Behind a petrol drone's firewall, one shelf carries the throttle servo and helps the straps to keep the batteries beside it from sliding. Stations run from the firewall's front; its rear face is at 9 mm. The servo's mount sits 15.8 mm above the thrust line on four screws, 38 mm across by 62 mm along, centred at station 76 and 5.6 mm right of the middle. The servo pushes or pulls with up to 91 N along the fuselage. Batteries of 215 g stand upright, from 38.5 to 63.5 mm off centre: two on the left, at stations 16.5 to 111.5, and one on the right, at 64.5 to 111.5. They must lift out upward. Side plates 3 mm thick have inner faces at 66 mm. The engine's petrol hose, 6.4 mm thick, rises through the shelf's level 10 mm right of the middle, near station 33. Petrol vapour and vibration are present. The yearly need is 120.

The batteries must lift out, so the shelf is an H: a middle 68 mm wide between them, and a bar across each end. The front bar ends at station 16 and the rear one starts at 112, half a millimetre from the left packs; the right pack meets only the rear bar. The middle stays 4.5 mm clear of them, which leaves room for a strap.

Servo force runs along the fuselage, so the shelf is tied at both ends. A 40 mm tenon enters the firewall's rear layer, and the rear bar, 12 mm wide, passes through both side plates.

I laser-cut it from 3 mm birch plywood and varnish it against petrol. Four 4 mm holes take tee nuts, so the mount can be unscrewed from above without reaching underneath. A window of 23 × 84 mm lightens the middle, and its front end, ahead of the mount, lets the petrol hose through.

The model, in FreeCAD:

```python
"""Throttle shelf. Its two bars keep the left packs from sliding fore and aft; the rear one keeps the right pack from sliding aft.

x runs to the left from the middle, y aft from the firewall's front, z up from the middle of the plywood, 14.3 above the thrust line.
"""

import FreeCAD as App
import Part
from FreeCAD import Vector

PLY, THICK_PLY = 3, 6
TEE_NUTS = {3: (9, 4, 2.9), 4: (15, 5.5, 5.9), 5: (17, 6.5, 5.9)}
TEE_HOLE = {d: sizes[1] for d, sizes in TEE_NUTS.items()}
FIREWALL = THICK_PLY + PLY
SIDE_X = 66  # inner face of a side plate
NOSE_TRAY_END = 124
TENON = 20
BALL_WIDE = 6
SERVO_TOP = 16.6
MOUNT_SCREWS = [(x, y) for x in (-26, 12) for y in (-31, 31)]
THROTTLE_SERVO_Y = 76
THROTTLE_ROD_X = 21
PACK = (25, 47, 96)
PACK_Y = (40, 88)


def window(x0, x1, y0, y1, radius=0):
    """A rectangle by its edges."""
    box = Part.makeBox(x1 - x0, y1 - y0, PLY, Vector(x0, y0, -PLY / 2))
    if radius:
        box = box.makeFillet(radius, [e for e in box.Edges if e.BoundBox.ZLength > PLY / 2])
    return box


SHELF_BAR = (PACK_Y[1] + PACK[1] / 2 + 0.5, NOSE_TRAY_END)
BALL_X = SERVO_TOP + BALL_WIDE / 2  # from a servo's ears to the middle of its rod
THROTTLE_MOUNT = Vector(THROTTLE_ROD_X - BALL_X, THROTTLE_SERVO_Y, 0)


def mount_holes(mount):
    return [mount + Vector(x, y, 0) for x, y in MOUNT_SCREWS]


shelf = window(-34, 34, FIREWALL, SHELF_BAR[1]).multiFuse([
    window(-SIDE_X, SIDE_X, FIREWALL, PACK_Y[0] - PACK[1] / 2 - 0.5),
    window(-SIDE_X - PLY, SIDE_X + PLY, *SHELF_BAR),
    window(-TENON, TENON, THICK_PLY, FIREWALL),
]).removeSplitter()
shelf = shelf.cut(window(-17, 6, 18, 102, 6))
for hole in mount_holes(THROTTLE_MOUNT):
    shelf = shelf.cut(Part.makeCylinder(TEE_HOLE[3] / 2, PLY + 2, hole - Vector(0, 0, PLY / 2 + 1)))

result = shelf
Part.show(result)
```
